The knee support of a child's stepping trainer swings through 27° at the ankle on two flat steel posts, each hung outside a 3 mm footrest cheek that has a 6.2 mm hole for an M6 screw. Between cheek and post lies a nylon washer 2 mm thick with a 10.5 mm bore; the post is 6 mm thick, powder coated by about 0.08 mm a side, and has a 10.2 mm hole. The pivot must stay free with its screw fully tightened and bear 500 N across it when the child sags against the stop; 1,000 are wanted a year.

The screw needs something solid to tighten against, so that it never clamps the moving post. A flanged steel bush does that: its end stands on the cheek, inside the washer, and the post turns on its body.

Washer, post and coat add up to about 8.2 mm. The body is 9 mm long, which leaves about 0.8 mm of free play under a tight screw. Its diameter is 9.9 mm in the post's 10.2 mm hole, and the bore is 6.2 mm for the M6 screw. A flange of 20 × 2 mm keeps the post on.

500 N over 6 mm of post bears with about 8 MPa. At 5 mm from the cheek it bends the bush with about 31 MPa. Free-cutting steel is therefore strong enough, and it turns quickly from bar in one chucking. Blackening protects it without spoiling the fit.

CAD program (build123d, mm):

```python
"""Ankle bush."""

import math
from build123d import *

STOUT = 6
CLOSE_M6 = 6.2
LEAD_IN = 0.5
RUN = 0.1
ANKLE_PLAY = 1
ANKLE_BUSH_D, ANKLE_WASHER_T, ANKLE_FLANGE = 10, 2, (20, 2)
ANKLE_BUSH_L = ANKLE_WASHER_T + STOUT + ANKLE_PLAY


def outline(corners):
    """A face from corners (x, y) or (x, y, radius)."""
    runs = []
    for before, here, after in zip(corners[-1:] + corners[:-1], corners, corners[1:] + corners[:1]):
        p = Vector(*here[:2])
        if len(here) < 3:
            runs.append((p, None, p))
            continue
        a, b = (Vector(*before[:2]) - p).normalized(), (Vector(*after[:2]) - p).normalized()
        half = math.acos(a.dot(b)) / 2
        back = here[2] / math.tan(half)
        runs.append((p + a * back, p + (a + b).normalized() * (here[2] / math.sin(half) - here[2]), p + b * back))
    return joined(runs)


def joined(runs):
    with BuildSketch() as face:
        with BuildLine():
            for (start, middle, end), following in zip(runs, runs[1:] + runs[:1]):
                if middle is not None:
                    ThreePointArc(start, middle, end)
                if (following[0] - end).length > 1e-6:
                    Line(end, following[0])
        make_face()
    return face.sketch if face.sketch.face().normal_at().Z > 0 else Sketch([-face.sketch.face()])


def half_section(points):
    """A turned piece's half section from (radius, z)."""
    return Plane.XZ * outline(points)


def flanged_bush(d, bore, length, flange_d, flange_t):
    """The flange stands on z = 0, the body points to -z."""
    r = d / 2
    with BuildPart() as bush:
        revolve(half_section([(bore / 2, -length), (r - LEAD_IN, -length), (r, LEAD_IN - length), (r, 0), (flange_d / 2, 0), (flange_d / 2, flange_t), (bore / 2, flange_t)]))
    return bush.part


result = flanged_bush(ANKLE_BUSH_D - RUN, CLOSE_M6, ANKLE_BUSH_L, *ANKLE_FLANGE)
```
